At the minus end of each AA cell in a toy's battery tray, a contact has to carry a coil spring and pass its current to a wire below the floor. We need 40,000 a year.

Datum is the top of the tray's floor. The contact stands in a slot 12 mm wide and 1 mm deep, whose lips cover 0.9 mm at each side. It can be up to 15 mm high. The cell's axis is 7.35 mm above the floor. The floor is 1.3 mm thick and has an opening 3.4 x 1.2 mm below the slot, with free space under it.

The spring is 5.6 mm outside, of 0.5 mm wire, and pushes with 3 to 7 N. It must not come off when a child digs the cell out, and nor may the contact lift out of its slot. Current is 0.4 A, and briefly over 1 A. A thin wire is soldered on below.

Brass strip of 0.3 mm conducts well, solders easily and can be drawn and folded, so one stamping does the whole job. Nickel plating keeps the contact clean.

The plate is 11.9 mm wide and 14.6 mm high, with 0.1 mm of play in the slot. The wall behind it takes the spring's push, and the lips keep it from tipping forward.

At the cell's axis an eyelet is drawn up 0.7 mm from the plate. It is 4.65 mm outside, and the spring is 4.6 mm inside. The end coil grips it and is crimped there before the plate goes into the tray, so the assembler needn't solder the spring or handle it loose.

A tab 2.8 mm wide passes the floor and is folded by 90 degrees underneath. The fold lies 0.5 mm below the floor and stops the plate from lifting. Its 3 mm foot has a 1.5 mm hole for the wire.

The part in FreeCAD (millimetres):

```python
"""Spring contact. Its eyelet is crimped into the spring's end coil before the plate goes into the holder."""

import math
import FreeCAD as App
import Part
from FreeCAD import Vector

GAP = 0.1  # end play between neighbours
BAY_FLOOR = 4.8
AA_LARGEST_D = 14.5
AA_Z = BAY_FLOOR + AA_LARGEST_D / 2 + GAP
STRIP, BEND_R, BEND_K = 0.3, 0.6, 0.43
PLATE_WIDE, PLATE_HIGH, PLATE_CORNER = 12, 14.6, 0.5
TAB_WIDE, TAB_NECK, TAB_FOOT, SOLDER_HOLE = 2.8, 1.2, 3, 1.5
EYELET_D, EYELET_HIGH = 4.35, 0.7  # drawn up from the plate, and crimped into the end coil
X, Y, Z = Vector(1, 0, 0), Vector(0, 1, 0), Vector(0, 0, 1)


def polar(radius, degrees):
    return Vector(radius * math.cos(math.radians(degrees)), radius * math.sin(math.radians(degrees)), 0)


def strip_section(start, heading, moves):
    """Section of a bent strip. Its underside runs from start along heading; moves are lengths, or (degrees,) for a bend, to the left if positive."""
    at = Vector(*start)
    left = lambda degrees: polar(1, degrees + 90)
    first = Part.LineSegment(at, at + left(heading) * STRIP).toShape()
    under, upper = [], []
    for move in moves:
        if isinstance(move, tuple):
            turn = move[0]
            radius = BEND_R + STRIP if turn > 0 else -BEND_R
            centre = at + left(heading) * radius
            for edges, r in ((under, radius), (upper, radius - STRIP)):
                points = [centre - left(heading + turn * f) * r for f in (0, 0.5, 1)]
                edges.append(Part.Arc(*points).toShape())
            heading += turn
            at = centre - left(heading) * radius
        else:
            end = at + polar(move, heading)
            for edges, side in ((under, 0), (upper, STRIP)):
                edges.append(Part.LineSegment(at + left(heading) * side, end + left(heading) * side).toShape())
            at = end
    last = Part.LineSegment(at, at + left(heading) * STRIP).toShape()
    return Part.Face(Part.Wire([first] + under + [last] + upper[::-1]))


def allowance(degrees):
    """Length of strip that a bend takes."""
    return math.radians(degrees) * (BEND_R + BEND_K * STRIP)


TAB_FLAT = TAB_NECK + allowance(90) + TAB_FOOT


def contact_plate(folded):
    """Lying flat: it stands on y = 0 in its slot, and the cell is on +z. Its solder tab passes the floor and is folded over."""
    wide = PLATE_WIDE - GAP
    plate = Part.makeBox(wide, PLATE_HIGH, STRIP, Vector(-wide / 2, 0, 0))
    plate = plate.makeFillet(PLATE_CORNER, [e for e in plate.Edges if e.Length < 2 * STRIP])

    section = strip_section((0, 0, 0), 0, [TAB_NECK, (-90,), TAB_FOOT] if folded else [TAB_FLAT])
    section.Placement = App.Placement(X * (TAB_WIDE / 2), App.Rotation(Y * -1, Z, X * -1))
    tab = section.extrude(X * -TAB_WIDE)

    if folded:
        centre, axis = Vector(0, -TAB_NECK - BEND_R, -BEND_R - TAB_FOOT / 2), Y
    else:
        centre, axis = Vector(0, TAB_FOOT / 2 - TAB_FLAT, 0), Z
    hole = Part.makeCylinder(SOLDER_HOLE / 2, 3 * STRIP, centre - axis * (1.5 * STRIP), axis)
    return plate.fuse(tab).cut(hole).removeSplitter()


folded = True

part = contact_plate(folded)
eyelet_at = Vector(0, AA_Z - BAY_FLOOR, 0)
part = part.fuse(Part.makeCylinder((EYELET_D + STRIP) / 2, STRIP + EYELET_HIGH, eyelet_at))
part = part.cut(Part.makeCylinder(EYELET_D / 2, STRIP + EYELET_HIGH, eyelet_at))

result = part.removeSplitter()
Part.show(result)
```
